On the tail of a quadcopter, the battery's plug is pushed down into a socket soldered to a circuit board. The board stands above the floor and would bend under the push. Something must support it there. Datum: x right, y to the nose.

- Gap between the board and the insulating film on the floor: 2 mm.
- Socket: 15.5 x 8 mm, centred at (0, -97). Push: 50 N, several times a day.
- Its two solder joints, 4.3 mm across at x = ±3.6, stand 1 mm below the board. They carry the pack's full 14.8 V and must be shielded from wet grass and dirt.
- The board is 33 mm wide forward of y = -87 and 21 mm wide behind it, ending at y = -101.7. The floor ends at y = -102.
- Two M2 screws pass through board and floor at (±12.5, -83.3).
- 3,000 a year.

The gap is constant, so a flat piece of 2 mm sheet fills it, cut by laser with no tool to pay for. Acetal insulates, takes up little water and does not creep much under a small load.

The outline follows the board's tail and runs forward to y = -79.6, far enough to take both M2 screws in 2.4 mm holes. They hold the shoe in place without fixings of its own.

A closed slot, 13.6 x 6.2 mm, surrounds the two solder joints with about 1 mm to spare. Its rim touches board and film all round, so grass and dirt are kept off the live joints. It is no seal: nothing clamps it behind the screws, and water can creep in. The joints therefore need a coat of circuit-board lacquer after soldering, before the board goes down on the shoe. The rim is 1.6 mm wide at the rear edge.

Under the socket's outline, about 118 mm² with its two cut corners, some 42 mm² of acetal remains, so the 50 N push gives about 1.2 MPa.

CAD program (CadQuery, mm):

```python
"""Socket shoe. Bears the push on the XT60 and shuts in its joints; with the board it lifts the socket off the floor's rear end"""

import cadquery as cq

LIP_Y = -102
M2_CLEAR = 2.4
STANDOFF_H = 2
BOARD_NECK_W = 33
BOARD_REAR_Y = -87
BOARD_TONGUE_W = 21
BOARD_SCREWS = [(s * x, y) for x, y in ((20.5, 55.3), (20.5, 0), (12.5, -83.3)) for s in (-1, 1)]  # the last two pass through the shoe
SHOE_FRONT_Y, SHOE_WINDOW = -79.6, (13.6, 6.2)
XT60_Y = -97


def both_sides(half):
    """The points of a right half, then their mirror images."""
    return [*half, *((-x, y) for x, y in reversed(half) if x)]


def tail_plan():
    """The right half of the board's neck, from its rear corner, and of its tongue under the XT60 socket."""
    return [(BOARD_NECK_W / 2, BOARD_REAR_Y), (BOARD_TONGUE_W / 2, BOARD_REAR_Y), (BOARD_TONGUE_W / 2, LIP_Y + 0.3)]


shoe = (
    cq.Workplane("XY")
    .polyline(both_sides([(BOARD_NECK_W / 2, SHOE_FRONT_Y), *tail_plan()]))
    .close()
    .extrude(STANDOFF_H)
    .edges("|Z")
    .fillet(1)
    .faces(">Z")
    .workplane(origin=(0, 0, 0))
    .pushPoints([(0, XT60_Y)])
    .slot2D(*SHOE_WINDOW)
    .cutThruAll()
    .pushPoints(BOARD_SCREWS[-2:])
    .hole(M2_CLEAR)
)

result = shoe
```
